Please design the bottom cover of an oil-filled cam gearbox, 300 a year. Coordinates: x from the output axis, y from the case's end face, z up from the underside.

The case's recess is 14 mm deep with corners (55, 9), (55, 365), (-67, 365), (-234, 318), (-310, 318), (-310, 9), radius 12, and an 18 mm land inside its edge. Nothing may hang below z = 0.

The cover carries two things. At (-160, 166) sits a bearing cap: flange 120 × 12 mm, spigot 84 mm reaching z = 34, four M6 screws on a 98 mm circle, 2 kN sideways. At (-210, 265) stands a lever's pin, 18 mm, entering 22 mm below the lever's underside at z = 54, with 55 N m of bending. A wheel 172 mm across turns about (-160, 165) from z = 45 up.

It must come off for service and return to the same place.

Two bosses at different heights on a broad plate suit a sand casting in grey iron, machined on the fitting faces. The plate is 13 mm thick and stands 1 mm clear of the recess all round.

The cap's boss is 132 mm across and rises to z = 31. The M6 holes end 3.5 mm below its top, so no oil reaches the threads. The pin's boss is 44 mm across, tapering to about 42, which passes the wheel with more than 4 mm to spare. Its bore is 18 mm and 24 deep, with a screw hole from below, counterbored for a bonded seal.

Fifteen M8 screws, none more than 100 mm from the next, press the plate on its sealant. Their heads are sunk above the underside.

One 8 mm dowel hole fixes the position. The second is a slot, 10 × 8.02 mm, pointing at the first, so it stops rotation without fighting the hole spacing. Two M8 holes jack the cover off the sealant.

The model, in CadQuery:

```python
"""Cover. Closes the underside, and carries the lower cap and the lever's pivot."""

import math
import cadquery as cq

CASE_RIGHT, CASE_LEFT, CASE_FAR, NOSE_Y, NOSE_LEFT = 64, -319, 327, 378, -68
OUTLINE = [(CASE_RIGHT, 0), (CASE_RIGHT, NOSE_Y - 4), (NOSE_LEFT, NOSE_Y - 4), (-235, CASE_FAR), (CASE_LEFT, CASE_FAR), (CASE_LEFT, 0)]
COVER_Z = (1, 14)
RIM = 9
COVER_SCREWS = [(-205, 19), (-137, 19), (-55, 19), (15, 19), *[(45, y) for y in (65, 160, 255, 345)], (-45, 355), (-130, 336.5), (-215, 313), (-292, 308), *[(-300, y) for y in (220, 135, 50)]]
COVER_DOWELS, COVER_JACKS = [(45, 110), (-300, 265)], [(45, 207), (-300, 178)]
DOWEL_SLOT = (10, 8.02)  # the first dowel places the cover; the second, in this slot, only keeps it from turning
CAM_X = -160
CAM_Y = 165
PIVOT = (CAM_X - 50, CAM_Y + 100)
LEVER_Z = (54, 87)
LEVER_BOSS = 40
PIVOT_SEAT = 9.5
LEAD_IN = 2
ECCENTRIC = 1  # the cap's seat lies this far off the camshaft's axis: turning this cap and the upper one together moves the shaft 0.26 either way
CAP_D = 120
CAP_T = 12
CAP_SPIGOT = 84
CAP_SCREW_R = 49
CAP_SCREWS = range(0, 360, 90)
PITCHES = {4: 0.7, 5: 0.8, 6: 1, 8: 1.25, 10: 1.5, 12: 1.75}


def plane_at(x, y, z):
    return cq.Workplane("XY", origin=(x, y, z))


def solid_of(points, centre):
    """The (radius, z) points turned about a vertical axis through centre."""
    profile = [(0, points[0][1]), *points, (0, points[-1][1])]
    return cq.Workplane("XZ", origin=(*centre, 0)).polyline(profile).close().revolve(360, (0, 0), (0, 1))


def lead_in(d, z, way=1):
    """(radius, z) of the 30 degree cone that eases an O-ring into a bore of d whose mouth is at z."""
    return [(d / 2 + LEAD_IN * math.tan(math.radians(30)), z), (d / 2, z + way * LEAD_IN)]


CAP_CENTRE = (CAM_X, CAM_Y + ECCENTRIC)
CAP_SEAT = [(CAP_D + 0.6, CAP_T), (CAP_SPIGOT, 35)]
COVER_BOSSES = [(CAP_CENTRE, CAP_D + 12, 31), (PIVOT, LEVER_BOSS + 4, LEVER_Z[0])]


def dowel_slot():
    """It lies along the line between the cover's two dowels."""
    (x0, y0), (x1, y1) = COVER_DOWELS
    angle = math.degrees(math.atan2(y1 - y0, x1 - x0))
    return plane_at(x1, y1, 0).slot2D(*DOWEL_SLOT, angle).extrude(COVER_Z[1])


cover = (
    plane_at(0, 0, COVER_Z[0])
    .polyline(OUTLINE)
    .close()
    .offset2D(-(RIM + 1), "intersection")
    .extrude(COVER_Z[1] - COVER_Z[0])
    .edges("|Z")
    .fillet(12)
)
for at, d, top in COVER_BOSSES:
    cover = cover.union(solid_of([(d / 2 + 3, COVER_Z[1]), (d / 2 + 1, COVER_Z[1] + 1), (d / 2, COVER_Z[1] + 3), (d / 2 - 1.2, top)], at))

# the lower cap's seat and its M6 screws
(seat_d, seat_deep), (spigot_d, spigot_deep) = CAP_SEAT
cap_face = COVER_Z[0] + seat_deep
cover = cover.cut(
    solid_of(
        [
            (seat_d / 2, COVER_Z[0]),
            (seat_d / 2, cap_face),
            *lead_in(spigot_d, cap_face),
            (spigot_d / 2, COVER_Z[0] + spigot_deep),
        ],
        CAP_CENTRE,
    )
)
for d, deep in [(6, 12.5), (6 - PITCHES[6], 12.5 + 2 * PITCHES[6])]:
    cover = (
        cover.copyWorkplane(plane_at(*CAP_CENTRE, cap_face))
        .polarArray(CAP_SCREW_R, 0, 360, len(CAP_SCREWS))
        .circle(d / 2)
        .cutBlind(deep)
    )

cover = (
    cover.copyWorkplane(plane_at(0, 0, COVER_Z[0]))
    .pushPoints(COVER_SCREWS)
    .circle(14 / 2)
    .cutBlind(8.5)
    .pushPoints(COVER_SCREWS + [PIVOT])
    .circle(9 / 2)
    .cutThruAll()
    .pushPoints([PIVOT])  # larger, for a bonded seal
    .circle(15 / 2)
    .cutBlind(PIVOT_SEAT)
    .pushPoints(COVER_DOWELS[:1] + COVER_JACKS)  # two M8 screws jack it off
    .circle(8 / 2)
    .cutThruAll()
    .cut(dowel_slot())
    .copyWorkplane(plane_at(*PIVOT, LEVER_Z[0]))
    .circle(18 / 2)
    .cutBlind(-24)
)

result = cover
```
